Background: a solar connector's receptacle holds one live pin, crimped to its cable and pushed into the housing from behind. With x = 0 at the housing's rear collar face and +x towards the mate:

- Pin: 4.0 mm across, tip at x = 24.3 (fixed by the connector's standard face).
- Mating entry: a 4.2 mm hole that flares to 4.7 mm and may lie off the pin's axis.
- Housing: 5.6 mm guide bore from x = 9.0 to a stop at x = 13.3, with a 4.2 mm hole through it.
- Six spring tangs end at x = 8.5 and close to 4.6 mm across. They must let the contact pass, then hold it.
- Cable: 4 mm² of copper strands, 2.5 mm across, with the jacket ending at x = −3.
- 30 A, copper at up to 105 °C. 500,000 a year.

A solid pin of plain copper carries 30 A with ease: 12.6 mm² against 4 mm² in the cable. I cold form it from wire and tin it. The header points the pin, upsets the collar and sinks the crimp hole, with almost no waste at this volume.

The collar is 5.4 mm across, 0.2 mm free in the guide bore, and runs from x = 8.7 to 13.1. Its front meets the housing's stop, and the tangs close behind its rear shoulder. Each end has 0.2 mm of play, so the tangs can always snap shut.

The tip tapers to 2.4 mm over 1.2 mm. It therefore finds a 4.7 mm entry from (4.7 − 2.4)/2 = 1.15 mm off its axis.

The shank is 4.6 mm across, with a 3 mm hole 8.5 mm deep for the strands. Being seamless, it can't open when a hexagon die closes it to 3.9 mm across flats over a length of 6 mm.

The part in build123d (millimetres):

```python
"""Pin contact."""

from build123d import *

CATCH_X = 8.7
LIP_L = 1.2
FACE_X = 37.5
BORE_L = 23
FLOOR_X = FACE_X - BORE_L
PIN_D, PIN_TIP, POINT_D, POINT_L = 4, 24.3, 2.4, 1.2  # PV male
CONTACT_D, CONTACT_EDGE, END_PLAY = 5.4, 0.3, 0.2
SHANK_D = 4.6
SHANK_X = -2.5
WIRE_HOLE_D = 3
WIRE_HOLE_L = 8.5
CRIMP_X, CRIMP_L, CRIMP_AF, CRIMPED_D = -1.5, 6, 3.9, 2.1  # a hexagon die presses the strands solid, to 88% of their section


def half_section(*steps):
    """Half the section of a round body along x, from (x, diameter) steps."""
    with BuildSketch() as section:
        Polygon((steps[0][0], 0), *[(x, d / 2) for x, d in steps], (steps[-1][0], 0), align=None)
    return section.sketch


def shank():
    """The outside of a contact, from the rear of its crimp barrel to its shoulder."""
    return [(SHANK_X, SHANK_D), (CATCH_X, SHANK_D), (CATCH_X, CONTACT_D)]


def wire_hole():
    return [(SHANK_X, WIRE_HOLE_D + 2 * CONTACT_EDGE), (SHANK_X + CONTACT_EDGE, WIRE_HOLE_D), (SHANK_X + WIRE_HOLE_L, WIRE_HOLE_D)]


def pin_front():
    collar = FLOOR_X - LIP_L - END_PLAY
    return [(collar - CONTACT_EDGE, CONTACT_D), (collar, CONTACT_D - CONTACT_EDGE), (collar, PIN_D), (PIN_TIP - POINT_L, PIN_D), (PIN_TIP, POINT_D)]


def contact(*front):
    """A solid contact whose seamless barrel is crimped to a hexagon on the core."""
    with BuildPart() as body:
        revolve(half_section(*shank(), *front), Axis.X)
        revolve(half_section(*wire_hole()), Axis.X, mode=Mode.SUBTRACT)
        revolve(half_section((CRIMP_X, CONTACT_D), (CRIMP_X + CRIMP_L, CONTACT_D)), Axis.X, mode=Mode.SUBTRACT)
        with BuildSketch(Plane.YZ.offset(CRIMP_X)):
            RegularPolygon(CRIMP_AF / 2, 6, major_radius=False)
            Circle(CRIMPED_D / 2, mode=Mode.SUBTRACT)
        extrude(amount=CRIMP_L)
    return body.part


result = contact(*pin_front())
```
